Both ends of a grapple's hydraulic cylinder need an eye, and one design should serve for both. That makes 600 a year.

Datum: the pin's axis, at mid-length. Two hardened bushes, 38 mm outside and 25 mm long, go in from the two ends. The supports beside the eye are 54 mm apart, and the eye swings between them. The cylinder's seat is a flat face 24.5 mm from the axis. At one end of the cylinder it belongs to a 35 mm rod, at the other to a narrow neck. Each has a centring spigot, 5.8 mm across and 4 mm long, in the middle.

The cylinder pulls with up to 76 kN and pushes with up to 124 kN, thousands of times. Grease has to reach the gap between the bushes, from the side that faces away from the cylinder.

The eye has to become one piece with the rod and the cylinder's base, so it is S355, which welds well. It is turned from bar, 56 mm across and 52 mm long, with 1 mm of play at each side.

A flat milled at 24.5 mm seats on either neighbour. The 6 mm hole in it takes the spigot, which centres the eye before welding and ends 1.5 mm short of the bush.

Beside the 38 mm bore there are 9 mm of wall: 76 kN / (2 x 9 x 52) = 81 MPa. That is an average. The edge of the bore sees several times as much, so fatigue there is the limit, and I would prove it on a pulse rig.

The bore is finished after welding, since the heat would pull it out of round. An M6 hole opposite the flat takes the grease nipple, and opens into the 2 mm gap between the bushes.

CAD program (CadQuery, mm):

```python
"""Eye. Centred by a pilot and welded on by its flat at +x, greased from -x."""

import cadquery as cq

BUSH_D = 38
NIPPLE_THREAD = 6
EYE_D, EYE_FLAT, EYE_L = 56, 24.5, 52
PILOT_D = 6

eye = (
    cq.Workplane("XY", origin=(0, 0, -EYE_L / 2))
    .circle(EYE_D / 2)
    .circle(BUSH_D / 2)
    .extrude(EYE_L)
    .edges("%CIRCLE")
    .chamfer(1)
)
flat = cq.Workplane("XY", origin=(EYE_FLAT, 0, 0)).box(
    EYE_D, EYE_D, EYE_L, centered=(False, True, True)
)
nipple = cq.Workplane("YZ").circle(NIPPLE_THREAD / 2).extrude(-EYE_D)
pilot = cq.Workplane("YZ").circle(PILOT_D / 2).extrude(EYE_D)

result = eye.cut(flat).cut(nipple).cut(pilot)
```
